A small motor in a juicer gives 0.14 Nm at 2,600 rpm, and this part passes it to a glass-filled nylon wheel with 56 teeth of module 1 and a shift of −0.35, 34 mm away, which should turn 4.67 times slower. The motor's shaft is 5 mm thick, and its last 8 mm have a flat 2.0 mm from the centre; counted from where the flat begins, the wheel's 6 mm wide teeth lie between 1.5 and 7.5 mm. It runs in grease for a few minutes at a time, must not work loose, and is needed 100,000 times a year.

With 4.67 to 1 and 34 mm between centres, module 1 gives 12 teeth. So few would be undercut, so they are shifted by +0.35, which also matches the wheel.

A plastic pinion this small would wear first, since each of its teeth meets the wheel 4.67 times as often. Steel lasts, and at 100,000 a year pressing and sintering gives finished teeth without cutting. That asks for one outline all the way up and sturdy walls: 2.5 mm are left between bore and tooth root.

The 8 mm length covers the wheel's face with a margin at both ends. The 5.1 mm bore has a flat that takes the torque and stops the part where the shaft's flat begins. The 0.1 mm of room is for retaining compound, which keeps it from working loose.

The part in OpenSCAD (millimetres):

```openscad
// Pinion.

$fn = 96;

GEAR_W = 8;
MOTOR_T = 12;
FAST_MODULE = 1;
SHIFT = 0.35;
BACKLASH = 0.18;
MOTOR_SHAFT = 5;

eps = 0.01;

// Points of the arc from a through b to c, without c itself.
function arc(a, b, c) =
    let (
        turn = atan2(cross(b - a, c - b), (b - a) * (c - b)),
        chord = c - a,
        centre = (a + c) / 2 + [-chord.y, chord.x] / (2 * tan(turn)),
        v = a - centre,
        n = max(4, ceil(abs(2 * turn) / 360 * $fn))
    )
    [for (i = [0 : n - 1])
        let (t = 2 * turn * i / n)
        centre + [v.x * cos(t) - v.y * sin(t), v.x * sin(t) + v.y * cos(t)]];

// A round along Z with one flat, which keeps it from turning.
module flatted(d, low, high) {
    x = d / 2 - 0.5;
    translate([0, 0, low])
        linear_extrude(high - low)
            difference() {
                circle(d = d);
                translate([x, -d / 2]) square(d);
            }
}

// A spur gear's outline, 20 degrees, with a tooth on +X.
module teeth(count, m, shift) {
    pitch = count * m / 2;
    base = pitch * cos(20);
    tip = pitch + (1 + shift) * m;
    root = pitch + (shift - 1.3) * m;
    start = max(base, root + 0.25 * m);
    middle = (start + tip) / 2;
    step = 360 / count;

    function involute(r) =
        let (a = acos(base / r)) tan(a) * 180 / PI - a;

    function flank(r, side, k) =
        let (
            half = (90 + (2 * shift * tan(20) - BACKLASH / 2) * 180 / PI) / count
                + involute(pitch) - involute(r),
            angle = k * step + side * half
        )
        r * [cos(angle), sin(angle)];

    polygon([
        for (k = [0 : count - 1])
            let (gap = (k + 0.5) * step)
            each concat(
                arc(flank(start, -1, k), flank(middle, -1, k), flank(tip, -1, k)),
                [flank(tip, -1, k)],
                arc(flank(tip, 1, k), flank(middle, 1, k), flank(start, 1, k)),
                arc(flank(start, 1, k), root * [cos(gap), sin(gap)], flank(start, -1, k + 1))
            )
    ]);
}

module pinion() {
    difference() {
        linear_extrude(GEAR_W) teeth(MOTOR_T, FAST_MODULE, SHIFT);
        flatted(MOTOR_SHAFT + 0.1, -eps, GEAR_W + eps);
    }
}

pinion();
```
